This part holds the micro servo that waves a toy robot's forearm. Datum: the servo's output axis, x upward, y outward from the body.

- Servo: case 22.8 × 12.2 mm, centred at x −5.3. It goes in from the front, lead first. Its ears span 32.4 mm and rest on the front face, with M2 screws at x −19.3 and 8.7.
- At the case's upper end a stiff lead root stands out 1.3 mm and is 3.6 mm wide. It has to pass through too.
- Two ribs, 3 mm thick, centred at x −18.6 and 8.0, carry the part. It is pushed onto them from outside; their wood fills y −17 to −11.
- Loads: 0.12 N m at stall; a 5 N push along the axis on the hand, 85 mm out.
- Pupils assemble it without glue.
- Quantity: 3,000 a year.

The servo sets most of this plate. A 23.2 × 12.5 mm window takes the case, and a notch 1.5 mm deep and 4.4 mm wide in its upper end lets the lead root through. The upper screw hole lies so close that it opens into the notch; the ear covers both. Laser cutting in 3 mm plywood handles these joined openings.

The plate is 40 × 26.5 mm, so 4.9 mm of wood lies beyond each 2.2 mm screw hole. Two slots from the inner edge, 2.9 mm wide and 6 mm deep, press onto the ribs.

The push on the hand bends the plate hardest in line with the screw holes, where 4.9 + 4.9 + 1.3 = 11.1 mm of width is left: 5 × 85 / (11.1 × 3² / 6) = 26 MPa. With the face grain along y the wood should bear this, as clear basswood breaks near 60 MPa. With the face grain along x it fails: in three-ply sheet with equal plies only the 1 mm core then runs the right way, at 5 × 85 / (11.1 × 1² / 6) = 230 MPa. The outline alone doesn't settle this, so the cutting layout must set every plate's face grain along y before any are made, and this section must still be tested that way.

The part in CadQuery (millimetres):

```python
"""Servo plate. Drawn about the wave axis."""

import cadquery as cq

SHEET = 3  # basswood plywood as its batch measures, 2.7 to 3.2; slot widths follow it, lengths and holes stay
GRIP = 0.1  # every slot is this much tighter than what it takes; the kit has no glue
SLOT = SHEET - GRIP
LEAD_IN = 0.5  # chamfer on slot mouths
CORNER = 2
SERVO_L = 22.8
SERVO_NOSE = 6.1
SERVO_MID = SERVO_NOSE - SERVO_L / 2
SERVO_PITCH = 28
SERVO_HOLE = 2.2
SERVO_SCREWS = (SERVO_MID - SERVO_PITCH / 2, SERVO_MID + SERVO_PITCH / 2)
SERVO_WINDOW = (23.2, 12.5)
LEAD_NOTCH = (1.5, 4.4)  # in the window's upper end, under the ear: lets the servo's lead root through
RIB_GAP, RIB_IN, RIB_LAP = 23.6, 18, 24
WAVE_OUT = 35
SERVO_PLATE_H, SERVO_PLATE_OUT = 40, 44.5


def mirrored(half):
    return [*half, *[(-x, y) for x, y in reversed(half)]]


def halving(mouth, depth):
    """An open slot for a crossing plate, from 'mouth' on the edge toward +y."""
    half = SLOT / 2
    return (
        cq.Workplane("XY", origin=(*mouth, 0))
        .polyline(mirrored([(half + LEAD_IN, -1), (half + LEAD_IN, 0), (half, LEAD_IN), (half, depth)]))
        .close()
        .extrude(SHEET)
    )


def servo_seat():
    """Window, lead notch and screw holes for a 23 x 12 micro servo whose output is at the origin."""
    depth, width = LEAD_NOTCH
    return (
        cq.Workplane("XY")
        .moveTo(SERVO_MID, 0)
        .rect(*SERVO_WINDOW)
        .extrude(SHEET)
        .moveTo(SERVO_MID, 0)
        .rect(SERVO_WINDOW[0] / 2 + depth, width, centered=(False, True))
        .extrude(SHEET)
        .moveTo((SERVO_MID + SERVO_SCREWS[1]) / 2, 0)
        .slot2D(SERVO_PITCH / 2 + SERVO_HOLE, SERVO_HOLE)  # this screw's hole opens into the notch
        .extrude(SHEET)
        .moveTo(SERVO_SCREWS[0], 0)
        .circle(SERVO_HOLE / 2)
        .extrude(SHEET)
    )


RIB_Y = (RIB_GAP + SHEET) / 2

inner = RIB_IN - WAVE_OUT
outer = SERVO_PLATE_OUT - WAVE_OUT
plate = (
    cq.Workplane("XY")
    .moveTo(SERVO_MID, (inner + outer) / 2)
    .rect(SERVO_PLATE_H, outer - inner)
    .extrude(SHEET)
    .edges("|Z")
    .fillet(CORNER)
    .cut(servo_seat())
)
for x in (SERVO_MID - RIB_Y, SERVO_MID + RIB_Y):
    plate = plate.cut(halving((x, inner), RIB_LAP - RIB_IN))

result = plate
```
